A floor-standing boring machine for furniture shops rests on two upright side panels. This part ties them together low down and stores the mains cord.
- Side panels: flat inner faces 373.9 mm apart. Each has three 9 mm holes for M8, 127 mm above the floor, one at mid-length and one 253 mm to either side.
- Storage surface: level, 143 mm above the floor.
- Room along the panels: 570 mm between their lipped ends, centred on the middle holes.
- Load: 2.4 m of coiled cord with its plug, under 1 kg. The panels must stay parallel and upright.
- Front panel: a sheet bolted across both side panels, 428 and 578 mm above the floor. It braces them against leaning sideways.
- Indoors, in wood dust.
- 300 a year.

The job is a light load and a firm tie between two panels. At 300 a year, S235 sheet, laser-cut and folded, needs no tooling of its own; powder coat protects it.

The panels' holes lie 16 mm below the storage surface, so the side flanges fold down. They are 30 mm deep: an M8 washer, 16 mm across, then sits from 8 to 24 mm below the top, clear of the bend, which ends at 6 mm. Over the flanges the shelf measures 373.9 mm, so the bolts pull flat faces together without drawing the panels in. Three bolts a side, spread over 506 mm, keep the panels parallel and stop one from shifting lengthwise past the other. In a single row they add little against sideways lean; the front panel, bolted at two heights, takes that.

The two ends get 28 mm flanges, because those edges span the whole width unsupported. The length of 568 mm leaves 1 mm at each end. The corners are notched, so that the four bends don't run into each other. The sheet is 3 mm thick.

The part in CadQuery (millimetres):

```python
"""Shelf. The origin is in the middle of the storage surface, 143 mm above the floor; x runs along the side panels, z up."""

import cadquery as cq

CLEAR = {4: 4.5, 5: 5.5, 6: 6.6, 8: 9, 10: 11, 14: 14.5}
RELIEF = 2.5
STAND_L = 620
STAND_W = 380
STAND_T = 3.04
FLANGE_LIP = 25
SHELF_Z, SHELF_L, SHELF_W, SHELF_SIDE_H, SHELF_LIP_H = 143, STAND_L - 2 * FLANGE_LIP - 2, STAND_W - 2 * STAND_T, 30, 28
SHELF_BOLT_X, SHELF_BOLT_Z = (-253, 0, 253), 127


def channel(plane, width, height, t, length):
    """A sheet U with its back on v = 0 and its legs toward -v; the inside radius is one thickness."""
    outer = width / 2
    inner = outer - t
    flat = outer - 2 * t
    return (
        cq.Workplane(plane)
        .workplane(offset=-length / 2)
        .moveTo(-flat, 0)
        .lineTo(flat, 0)
        .tangentArcPoint((outer, -2 * t), relative=False)
        .lineTo(outer, -height)
        .lineTo(inner, -height)
        .lineTo(inner, -2 * t)
        .tangentArcPoint((flat, -t), relative=False)
        .lineTo(-flat, -t)
        .tangentArcPoint((-inner, -2 * t), relative=False)
        .lineTo(-inner, -height)
        .lineTo(-outer, -height)
        .lineTo(-outer, -2 * t)
        .tangentArcPoint((-flat, 0), relative=False)
        .close()
        .extrude(length)
    )


side_l, lip_w = (size - 2 * RELIEF * STAND_T for size in (SHELF_L, SHELF_W))
sides = channel("YZ", SHELF_W, SHELF_SIDE_H, STAND_T, side_l)
lips = channel("XZ", SHELF_L, SHELF_LIP_H, STAND_T, lip_w)
bolts = (
    cq.Workplane("XZ", origin=(0, SHELF_W / 2, SHELF_BOLT_Z - SHELF_Z))
    .pushPoints([(x, 0) for x in SHELF_BOLT_X])
    .circle(CLEAR[8] / 2)
    .extrude(SHELF_W)
)

result = sides.union(lips).cut(bolts)
```
